A machine's cross drive pulls a carriage along by this part. Datum: x rearward and y across, z = 0 at the underside of the carriage plate, against which the part lies.

The plate's rear edge is at x 116 and runs from y -26 to 56. Two M6 screws come up through the part at (109.5, -10) and (109.5, 10) and go on into a cylinder above the plate. The plate has one more M6 thread at (109.5, 48). A bar under the plate ends at x 104, and the part may rest against it.

The drive's lug lies on top of the part, at z 0, and is held by an M6 screw at (147, 18.5). It pulls with up to 380 N along y, either way.

300 are needed each year.

The drive pulls across a tongue that stands out behind the plate, so it bends in its own plane, where flat stock is stiff. I cut the part by laser from 6 mm S235 sheet; it needs no bend.

A foot, 12 mm wide, runs along the plate's whole 82 mm edge and takes the three M6 screws. Its front edge lies along the bar. The tongue is 20 mm wide and ends at x 156, 9 mm past the lug's screw. At the plate's edge the bending is 380 N x 31 mm = 11.8 N m on 400 mm³, or 29 MPa. Radii of 1.5 mm ease the inner corners.

All four holes are 6.6 mm. The joint holds by friction: an M6 screw at 8 N m grips with about 1 kN, and the pull and its turning moment ask for at most about 0.3 kN at one screw.

The model, in build123d:

```python
"""Drive tab. The host's cross drive takes hold of the carriage by the hole in this tab.

Here z = 0 is the tab's own underside, 6 mm below the brief's datum; its top, at z = 6, lies against the plate.
"""

from build123d import *

CLEAR = {3: 3.4, 5: 5.5, 6: 6.6, 8: 9}
PLATE_X = (-50, 116)
PLATE_Y = (-26, 56)
CAP_T = 15
BARREL_L = 87
REAR_X = CAP_T + BARREL_L
FOOT_Y = 10
UNDER_T, UNDER_W = 6, 12
TAB_END, TAB_W, TAB_Y, TAB_HOLE_X, TAB_R, TAB_SCREW_Y = 156, 20, 18.5, 147, 1.5, 48
BAR_X, BAR_SCREW_YS = PLATE_X[1] - 1.5 * UNDER_W, (-18, 48)
CAP_XS = (CAP_T / 2, REAR_X + CAP_T / 2)
FOOT_SCREWS = [(x, j * FOOT_Y) for x in CAP_XS for j in (-1, 1)]
UNDER_SCREWS = [(BAR_X, y) for y in BAR_SCREW_YS] + [(CAP_XS[1], TAB_SCREW_Y)]
TAB_HOLES = [*FOOT_SCREWS[2:], UNDER_SCREWS[2], (TAB_HOLE_X, TAB_Y)]


def tab_outline():
    x0, x1 = PLATE_X[1] - UNDER_W, PLATE_X[1]
    with BuildSketch() as outline:
        with Locations((x0, PLATE_Y[0])):
            Rectangle(UNDER_W, PLATE_Y[1] - PLATE_Y[0], align=Align.MIN)
        with Locations((x1, TAB_Y)):
            Rectangle(TAB_END - x1, TAB_W, align=(Align.MIN, Align.CENTER))
        fillet([v for v in outline.vertices() if PLATE_Y[0] + 1 < v.Y < PLATE_Y[1] - 1], TAB_R)
    return outline.sketch


with BuildPart() as tab:
    extrude(tab_outline(), UNDER_T)
    with Locations(*TAB_HOLES):
        Hole(CLEAR[6] / 2)

result = tab.part
```
